Under a robot vacuum, a removable guard keeps the brush roller in its housing and rugs out of it.

- Datum: the middle of the roller's axis; x forward, y left, heights from the floor.
- Roller: 40 mm across, axis 20 mm up, ends at y = −80.5 and 79, with slight end float.
- Housing: foot at 8 mm; inner end faces at y = −96.7 and 82 at the axis's height, and 0.2 mm further out at the foot. Its side flanges end at x = ±27, with their tops at 20 mm.
- The roller's bearing holder ends at y = −89 and must not slide out further.
- Two 1.2 mm cross wires at y = ±33, with upright legs at x = ±25.7.
- A rubber strip 158 mm long is glued on behind the roller and hangs to 0.3 mm above the floor.
- The owner removes the guard by hand, often. 60,000 a year.

Regular removal by hand calls for snap arms, and ABS stands the repeated bending. Four arms, 10.5 mm wide and 1.4 mm thick at the root, reach 12 mm up to the flanges' tops. Their 0.6 mm barbs strain them by 1.5 × 1.4 × 0.6 / 12² = 0.9 %. A 45° ramp under each barb lets go at roughly 10 N.

The plate is 60.2 × 182 mm and 1.8 mm thick. Its 36 mm opening clears the roller, which is 32 mm wide at the plate's top. It is 161.8 mm long, to leave room for end float.

An upright tab at y = −89.2 stops the bearing holder. Its rib and two small tabs at the other end locate the guard lengthwise, with about 0.3 mm of play at each of the housing's end faces. Four short posts take the wires, and a rib under the rear edge carries the rubber strip.

Windows beside the arms let the mould form the barbs without slides.

The plate reaches 3 mm past the front arms, to give them the firm root that the sums above take. Each front window leaves a strip of plate under its arm, held at both ends. Bending a firmly held arm takes about 5.8 N × 12 mm = 70 N·mm, and half of that twists each end of the strip. With the plate's edge flush with the arms, the strip would be only 1.4 × 1.8 mm and the stress about 45 MPa, where ABS yields near 24 MPa in shear. The strip would give way, the front arms would grip less than reckoned, and repeated removal might crack them off. With the 3 mm, the strip is 4.4 × 1.8 mm, and the stress about 10 MPa. The whole front edge lies that far forward, so that it stays straight and has no corners to catch a rug. At the rear, the rubber strip's rib stiffens the roots.

The part in FreeCAD (millimetres):

```python
"""Brush guard. Here the roller's axis lies at x = -34, not at x = 0 as in the brief; y and z are the same."""

import math
import FreeCAD as App
import Part
from FreeCAD import Vector

DRAFT, RIB_DRAFT = 1, 0.7  # degrees: usual, and on tall thin walls
SHUT_OFF = 3  # degrees: on edges along which cavity and core shut on each other
THIN = 1.8
PIN_BOND = 0.06
ROLLER = (-34, 20)
ROLLER_HALF = 79
WIRE_Y = 33
WIRE_X = 25.7
TUNNEL_Y = (-98.5, 84)
FRAME_FOOT = 8
FLANGE = 27
CLIP_Y = 60
CLIP_W = 10.5
CLIP_WINDOW = 2.6


def both(*points):
    """Each place on the left and on the right."""
    return [(x, side * y) for x, y in points for side in (1, -1)]


def block(x0, x1, y0, y1, z0, z1, r=0):
    """A box between two corners, with its upright edges rounded."""
    box = Part.makeBox(x1 - x0, y1 - y0, z1 - z0, Vector(x0, y0, z0))
    if r:
        upright = [e for e in box.Edges if abs(e.Vertexes[0].Z - e.Vertexes[1].Z) > (z1 - z0) / 2]
        box = box.makeFillet(r, upright)
    return box


def prism(x0, x1, y0, y1, z0, z1, taper):
    """A rectangle extruded from z0 to z1, narrowing on its way by the draft angle."""
    inset = abs(z1 - z0) * math.tan(math.radians(taper))
    low, high = (0, inset) if z1 > z0 else (inset, 0)
    # a wedge narrows along its y, which is then turned up to z
    wedge = Part.makeWedge(x0 + low, min(z0, z1), -y1 + low, -y1 + high, x0 + high,
                           x1 - low, max(z0, z1), -y0 - low, -y0 - high, x1 - high)
    return wedge.rotated(Vector(0, 0, 0), Vector(1, 0, 0), 90)


def posts(d, places, root, tip):
    """Bosses that are d across at their tips."""
    foot = d / 2 + (tip - root) * math.tan(math.radians(RIB_DRAFT))
    return [Part.makeCone(foot, d / 2, tip - root, Vector(x, y, root)) for x, y in places]


CAP_OUT = ROLLER_HALF + 1.8, ROLLER_HALF + 10  # from and to
GUARD_HALF = FLANGE + 1.6
FRONT_LIP = 3  # how far the plate reaches past the front arms, to give them a firm root
WIRE_D = 1.2
WIRE_LEGS = both((ROLLER[0] + WIRE_X, WIRE_Y), (ROLLER[0] - WIRE_X, WIRE_Y))


def clip(at, width, root, catch, gap, barb, ramp):
    """A snap arm that stands on z = root with its face on x = 0. Its barb points to -x, and grips an edge at x = -gap, z = catch with a ramp that lets go."""
    tip = catch + barb * math.tan(math.radians(ramp))
    profile = [(0, root), (1.4, root), (1.1, tip + 2.8), (0.2, tip + 2.8), (-gap - barb, tip + 0.4), (-gap - barb, tip), (-gap, catch), (0.1 - gap, catch - 1)]
    points = [Vector(px, -width, pz) for px, pz in profile]
    arm = Part.Face(Part.makePolygon(points + points[:1])).extrude(Vector(0, 2 * width, 0))
    arm = arm.common(prism(-5, 5, -width / 2, width / 2, root, tip + 4, SHUT_OFF))
    return arm.transformed(at.toMatrix())


def clip_windows(places, width, z0, z1, deep=CLIP_WINDOW):
    """Through these the mould reaches the barbs."""
    window = block(-deep, 0, -width / 2 - 0.3, width / 2 + 0.3, z0, z1)
    return [window.transformed(at.toMatrix()) for at in places]


GUARD_CLIP = CLIP_W, FRAME_FOOT, ROLLER[1] + 0.05, 0.2, 0.6, 45
GUARD_CLIPS = [
    App.Placement(Vector(ROLLER[0] + way * (FLANGE + 0.2), side * CLIP_Y, 0), App.Rotation(Vector(0, 0, 1), 90 - 90 * way))
    for way in (1, -1) for side in (1, -1)
]

x, z = ROLLER
under = FRAME_FOOT - THIN

plate = block(x - GUARD_HALF, x + GUARD_HALF + FRONT_LIP, TUNNEL_Y[0], TUNNEL_Y[1] - 0.5, under, FRAME_FOOT, 2)
plate = plate.cut(block(x - 18, x + 18, -ROLLER_HALF - 2.6, ROLLER_HALF + 1.2, under, FRAME_FOOT, 1))  # clears the roller's ends over all its float
plate = plate.cut(clip_windows(GUARD_CLIPS, CLIP_W, under, FRAME_FOOT))

features = [clip(at, *GUARD_CLIP) for at in GUARD_CLIPS]
features += posts(3.6, WIRE_LEGS, FRAME_FOOT, FRAME_FOOT + 4)

back = -CAP_OUT[1] - 0.2  # keeps the roller in its socket
features.append(prism(x - 6, x + 6, back - 2, back, FRAME_FOOT, z - 1, DRAFT))
features.append(prism(x - 0.9, x + 0.9, TUNNEL_Y[0] + THIN + 0.1, back - 1, FRAME_FOOT, z - 1, DRAFT))

for way in (1, -1):
    px, py = x + way * 18, TUNNEL_Y[1] - 2.9
    features.append(block(px - 2, px + 2, py - 0.8, py + 0.8, FRAME_FOOT, FRAME_FOOT + 2.5))

features.append(prism(x - GUARD_HALF, x - GUARD_HALF + 1.4, -ROLLER_HALF, ROLLER_HALF, under, under - 3, DRAFT))  # carries the squeegee

holes = [Part.makeCylinder((WIRE_D + PIN_BOND) / 2, THIN + 4, Vector(px, py, under)) for px, py in WIRE_LEGS]

result = plate.multiFuse(features).cut(holes).removeSplitter()
Part.show(result)
```
